Way oil for one runner block of a lathe saddle comes from a distributor under the same saddle. This part is the line between them. Datum: the mouth of the distributor's outlet; x along the rail toward the spindle, y downhill, z square to the slope.

- Outlet: faces +y; takes a 4 mm tube, 8 mm deep.
- Block's elbow: mouth at x -228, y 110, z 16, facing -y; the same socket.
- Keep clear of the runner block (x -217 to -93, from y 91), of a saddle lip that comes down to z 11 between y 76 and 91 and ends at x -206, and of a second oil line along y 78 at z 0, which turns up at x -208.
- Oil: 15 bar, about 0.16 cm³ a stroke.
- Both ends move together, in coolant and chips.
- 300 a year.

Nothing moves between the two ends, so the line can be rigid. Copper tube bends easily, keeps its shape and stands coolant. At 4 mm outside with a 0.75 mm wall, 15 bar stresses it by 1.5 x 1.25 / 0.75 = 2.5 N/mm².

The tube leaves the outlet downhill and turns toward the block in two 45 degree bends. It then runs along the rail at y 70, level with the outlet. That is just uphill of the saddle's lip, 19 mm from the block's flank and 4 mm clear of the second line. Past the block's end it turns 90 degrees, climbs 16 mm and straightens into the elbow.

All four bends have a radius of 10 mm, 2.5 times the diameter, so one bending tool does them and the bore stays open. The last straight is 19 mm long: 8 mm sit in the socket, and the rest leaves room for the compression nut. The cut length is about 344 mm.

The part in OpenSCAD (millimetres):

```openscad
// Z upper left oil tube.
// The axes are the brief's, but its datum, the mouth of the outlet, lies at [71, -126, 26].

$fn = 96;

BLOCK_LENGTH = 124;
BLOCK_PORT = 42;  // oil ports above the rail's foot
BLOCK_SIDE_PORT = 26;
Z_BLOCK = [-84, 0];  // upper left block
TUBE_D = 4;
TUBE_WALL = 0.75;
TUBE_BEND = 10;
OUTLET_PITCH = 15;
OUTLET_X = 101;
OUTLET_V = -126;
OUTLET_N = BLOCK_SIDE_PORT;
ELBOW_RISE = 11;
ELBOW_REACH = 16;
TUBE_SOCKET = 8;

function outlet(k, v = OUTLET_V - TUBE_SOCKET) = [OUTLET_X + OUTLET_PITCH * (k - 2), v, OUTLET_N];

// The bottom of the tube's seat in the elbow at the block's end port
LEFT_END = [
    Z_BLOCK[0] - BLOCK_LENGTH / 2 - ELBOW_RISE,
    Z_BLOCK[1] - (ELBOW_REACH - TUBE_SOCKET),
    BLOCK_PORT
];

points = [
    outlet(0),
    outlet(0, -72),
    [outlet(0)[0] - 16, -56, OUTLET_N],
    [LEFT_END[0], -56, OUTLET_N],
    [LEFT_END[0], -30, LEFT_END[2]],
    LEFT_END
];

function unit(v) = v / norm(v);

// Stations [point, tangent] along the arc that rounds corner b between a and c
function arc(a, b, c, r) =
    let (
        u = unit(b - a),
        w = unit(c - b),
        angle = acos(u * w),
        m = unit(w - (u * w) * u),
        start = b - r * tan(angle / 2) * u,
        steps = ceil($fn * angle / 360)
    )
    [for (i = [0:steps])
        let (t = angle * i / steps)
        [start + r * sin(t) * u + r * (1 - cos(t)) * m, cos(t) * u + sin(t) * m]];

function rounded_path(p, r) =
    let (n = len(p))
    concat(
        [[p[0], unit(p[1] - p[0])]],
        [for (i = [1:n - 2]) each arc(p[i - 1], p[i], p[i + 1], r)],
        [[p[n - 1], unit(p[n - 1] - p[n - 2])]]
    );

// Cross direction x carried along the path without twist
function carried(path, x, i = 0) =
    i == len(path) - 1 ? [x] :
    let (t1 = path[i][1], t2 = path[i + 1][1])
    concat([x], carried(path, x - (x * t2) / (1 + t1 * t2) * (t1 + t2), i + 1));

function ring(station, x, r) =
    let (y = cross(station[1], x))
    [for (k = [0:$fn - 1])
        station[0] + r * cos(360 * k / $fn) * x + r * sin(360 * k / $fn) * y];

// x is square to the first leg
module tube(points, d, wall, bend, x) {
    path = rounded_path(points, bend);
    xs = carried(path, x);
    n = len(path);
    // up the outside, back down the bore
    skin = concat(
        [for (i = [0:n - 1]) each ring(path[i], xs[i], d / 2)],
        [for (i = [n - 1:-1:0]) each ring(path[i], xs[i], d / 2 - wall)]
    );
    rings = 2 * n;
    polyhedron(
        points = skin,
        faces = [for (j = [0:rings - 1], k = [0:$fn - 1])
            let (a = j * $fn, b = (j + 1) % rings * $fn, l = (k + 1) % $fn)
            [a + k, b + k, b + l, a + l]],
        convexity = 8
    );
}

tube(points, TUBE_D, TUBE_WALL, TUBE_BEND, [1, 0, 0]);
```
